A toy worn on the forearm ends in a flat tail wall, and this cover dresses the wall's left half as an engine outlet. Measured from the tail's centre line and from the body's seam, the wall offers a 3 mm hole 20 out and 6.5 below the seam, through which a 2.6 mm screw reaches 6 mm beyond the wall, and a 3.2 mm hole 33 out at the same height; the wall's edge is 50 out, and a 16 mm cylinder sticks out on the centre line. The wall reaches from 14 below the seam to 15 above it; from 3 above the seam it stands up to 0.6 mm back, and its top 3.2 mm are bevelled at 45°. The cover carries no load but knocks, may get wet, and is needed 60,000 times a year.

Only looks and knocks matter, so this is a thin ABS shell, open toward the wall and moulded in a plain two-plate mould.

It starts 13 mm from the centre line, which leaves 5 mm beside the cylinder, and runs out to the wall's edge; a panel on its flank stands 1 mm proud of that and makes the plastic 2.8 mm thick there. The roof's top, 14.5 mm above the seam, lies in front of the wall's bevel. That leaves a groove about 3.3 mm wide outside and 1.5 mm at the roof's underside, which lets splashes in. It stands 27 mm off the wall, with 1.8 mm walls and 2.5° of draft for easy release from that depth.

One screw boss and one 3 mm peg are enough: the screw holds the cover and the peg stops it turning. Both bosses are cored from the rear face, so that they leave no thick plastic to sink.

Three slots of 24 × 2.6 mm make the outlet. They and the two fins on top lie along the mould's opening, so no slide is needed.

The slots don't drain the cover while the arm is level: the lowest begins 2.3 mm below the seam and the floor lies 11.2 mm below it, so without a drain nearly 9 mm of water could stand inside, with only the joint at the wall to seep through. The floor therefore has a notch 8 mm wide and 5 mm deep in its open edge, 40 mm from the centre line. Over one of 4 × 2 mm, surface tension could hold all that water back; over this one it holds 3 mm at most. The mould forms that without a slide too.

The model, in CadQuery:

```python
"""Left rear cover."""

import math
import cadquery as cq

WALL = 1.8
DRAFT = 1
PILOT = 2.1
BOSS = 5.6
PEG = 3
FLANK_Y = 50
COVER_Y, COVER_PEG_Y, COVER_FIX_Z, COVER_LENGTH = 20, 33, -6.5, 27
FIN, FIN_YS = [(12.5, 0), (21, 0), (20.6, 8), (17.5, 13), (17, 21), (14.5, 25), (12.5, 25)], (18, 39)
VENT_YS, VENT_ZS, VENT = (19, 43), (-1, 4, 9), 2.6
DRAIN_Y, DRAIN_WIDTH, DRAIN = 40, 8, 5  # notch in the floor's open edge


def drafted(x0, x1, y0, y1, z0, z1, angle=DRAFT):
    """The rectangle, true at z0, extruded to z1 with its sides leaning in by angle."""
    dx, dy, length = x1 - x0, y1 - y0, abs(z1 - z0)
    lean = length * math.tan(math.radians(angle))
    plane = cq.Plane(
        origin=((x0 + x1) / 2, (y0 + y1) / 2, z0),
        xDir=(1, 0, 0),
        normal=(0, -math.copysign(1, z1 - z0), 0),
    )
    return cq.Workplane(plane).wedge(
        dx, length, dy, lean, lean, dx - lean, dy - lean, centered=(True, False, True)
    )


def cover_layer(z0, z1, inset, angle):
    """The cover's outline, set in by inset at z0, with its sides leaning in by angle."""
    layer = drafted(13 + inset, FLANK_Y - inset, -13 + inset, 14.5 - inset, z0, z1, angle)
    lean = (z1 - z0) * math.tan(math.radians(angle))
    # round the two corners at the flank
    for radius, y, side, turn in ((4, -13 + 4, -1, -90), (6, 14.5 - 6, 1, 0)):
        x = FLANK_Y - radius
        r = radius - inset
        corner = cq.Workplane("XY").box(10, 10, 100).translate((x + 5, y + 5 * side, z0))
        cone = cq.Solid.makeCone(
            r, r - lean, z1 - z0, cq.Vector(x, y, z0), cq.Vector(0, 0, 1), 90
        ).rotate(cq.Vector(x, y, 0), cq.Vector(x, y, 1), turn)
        layer = layer.cut(corner).union(cq.Workplane(obj=cone))
    return layer


def cover_block(length, edge, wall=0.0):
    """A drafted extrusion with a chamfer of edge round its far face. With wall: the room inside it."""
    length, edge = length - wall, edge - 0.6 * wall
    side = length - edge
    lean = side * math.tan(math.radians(2.5))
    return cover_layer(0, side, wall, 2.5).union(cover_layer(side, length, wall + lean, 45))


def pin(at, d, z0, z1, draft=0.5):
    """A round of diameter d at z0 that tapers toward z1."""
    length = abs(z1 - z0)
    base, way = cq.Vector(*at, z0), cq.Vector(0, 0, math.copysign(1, z1 - z0))
    if draft:
        end = d / 2 - length * math.tan(math.radians(draft))
        return cq.Workplane(obj=cq.Solid.makeCone(d / 2, end, length, base, way))
    return cq.Workplane(obj=cq.Solid.makeCylinder(d / 2, length, base, way))


def make_right_rear_cover():
    """Drawn with x across the body and y up from the seam; z runs to the rear."""
    cover = cover_block(COVER_LENGTH, 1.5)

    # ridge on the flank
    top = COVER_LENGTH - 6
    side = top - 0.6
    lean = side * math.tan(math.radians(2.5))
    ridge = drafted(47, FLANK_Y + 1, -8, 2, 0, side, 2.5).union(
        drafted(47 + lean, FLANK_Y + 1 - lean, -8 + lean, 2 - lean, side, top, 45)
    )
    cover = cover.union(ridge)

    for y in FIN_YS:
        fin = cq.Workplane("YZ", origin=(y - 2, 0, 0)).polyline(FIN).close().extrude(4)
        cover = cover.union(fin.intersect(drafted(y - 1.4, y + 1.4, 10, 22, 0, COVER_LENGTH, 0.5)))

    cover = cover.cut(cover_block(COVER_LENGTH, 1.5, wall=WALL))

    for z in VENT_ZS:
        cover = cover.cut(
            drafted(*VENT_YS, z - VENT / 2, z + VENT / 2, COVER_LENGTH, COVER_LENGTH - WALL - 0.1)
        )

    # lets out the water below the slots
    cover = cover.cut(
        drafted(DRAIN_Y - DRAIN_WIDTH / 2, DRAIN_Y + DRAIN_WIDTH / 2, -14, -10, 0, DRAIN)
    )

    screw, peg = (COVER_Y, COVER_FIX_Z), (COVER_PEG_Y, COVER_FIX_Z)
    return (
        cover
        .union(pin(screw, BOSS + 0.5, COVER_LENGTH - 1, 0))
        .union(pin(peg, BOSS + 0.5, COVER_LENGTH - 1, 0))
        .union(pin(peg, PEG, 0, -2.6, draft=0))
        .cut(pin(screw, PILOT, 0, 9, draft=0))
        .cut(pin(screw, PEG, COVER_LENGTH, 8))
        .cut(pin(peg, PEG, COVER_LENGTH, 1.6))
    )


result = make_right_rear_cover().mirror("YZ")
```
